A microscope objective needs an outer cover that the user grips to screw it into the nosepiece and out again, with up to 500 N mm, and that hides three adjusting windows in the body. Measured from the nosepiece face, the body has a male thread 30 x 0.5 from 2.8 to 7, then runs 29.4 across to its front face at 29.7, with the windows at 12.8 to 14.8; a clamp ring, 27 across, projects through the front from 29.5 to 32.5. The cover may be 36 across at most, carries a painted colour band, is wiped with ethanol, and is needed 2,000 times a year.

Fingers, ethanol and a fine thread decide the material: brass C360, turned, polished and chromed with the thread masked.

The sleeve is 32 across and 29.5 long. Its 29.5 bore slides over the body with 0.05 all round, which leaves a 1.25 wall, or 1.0 over the thread. The thread runs 5.2 deep, longer than the body's, so it can't bottom before the front lip lands on the body's front face. That lip is the stop. Unscrewing the objective turns the cover the way that takes it off the body, so its thread is set in thread lock. Over some 4 of engaged thread, π x 30 x 4 = 377 mm², 500 N mm loads the lock to 500 / (15 x 377) = 0.09 N/mm², which even a low-strength grade holds easily. Its 27.2 mouth clears the clamp ring by 0.1.

A groove 1.3 wide and 0.25 deep keeps the paint below the surface, where fingers don't rub it; the wall there is still 1.0. The front corner tapers from 32 to 27.7 over the last 1.9, which takes the edge back from tall parts near the specimen. At 500 N mm the fingers apply 500 / 16 = 31 N round the rim.

The model, in build123d:

```python
"""Sleeve, front up, with its rear edge at z = 0, which is 2.3 ahead of the nosepiece face.

BODY_L and SLEEVE_Z are measured from the body's rear end, 4.5 behind the nosepiece face.
"""

from build123d import *

EDGE = 0.15
SLEEVE_THREAD = 30
BODY_L = 34.2
SLEEVE_D, SLEEVE_Z, SLEEVE_L = 32, 6.8, 29.5
CONE_D, CONE_L, SLEEVE_MOUTH_D = 27.7, 1.9, 27.2
GROOVE_Z, GROOVE_W, GROOVE_DEPTH = 17.7, 1.3, 0.25
SLEEVE_BORE, SLEEVE_THREAD_L = 29.5, 5.2
SLEEVE_OUT = [(SLEEVE_D, 0, EDGE), (SLEEVE_D, SLEEVE_L - CONE_L), (CONE_D, SLEEVE_L)]
SLEEVE_IN = [(SLEEVE_THREAD, 0), (SLEEVE_THREAD, SLEEVE_THREAD_L), (SLEEVE_BORE, SLEEVE_THREAD_L),
             (SLEEVE_BORE, BODY_L - SLEEVE_Z), (SLEEVE_MOUTH_D, BODY_L - SLEEVE_Z), (SLEEVE_MOUTH_D, SLEEVE_L)]


def chamfered(points):
    """An outline as (radius, z), each chamfered corner replaced by its two ends."""
    corners = [Vector(p[0] / 2, p[1]) for p in points]
    result = []
    for i, (point, corner) in enumerate(zip(points, corners)):
        beside = corners[i - 1], corners[(i + 1) % len(corners)]
        result += [corner + (other - corner).normalized() * point[2] for other in beside] if point[2:] else [corner]
    return [(v.X, v.Y) for v in result]


def half_section(outside, inside):
    with BuildSketch(Plane.XZ) as section:
        Polygon(*chamfered(outside + inside[::-1]), align=None)
    return section.sketch


def groove(d, z, width):
    """The section of an outside groove with its floor at diameter d."""
    return half_section([(SLEEVE_D + 1, z), (SLEEVE_D + 1, z + width)], [(d, z), (d, z + width)])


with BuildPart() as sleeve:
    revolve(half_section(SLEEVE_OUT, SLEEVE_IN), Axis.Z)
    revolve(groove(SLEEVE_D - 2 * GROOVE_DEPTH, GROOVE_Z, GROOVE_W), Axis.Z, mode=Mode.SUBTRACT)

result = sleeve.part
```
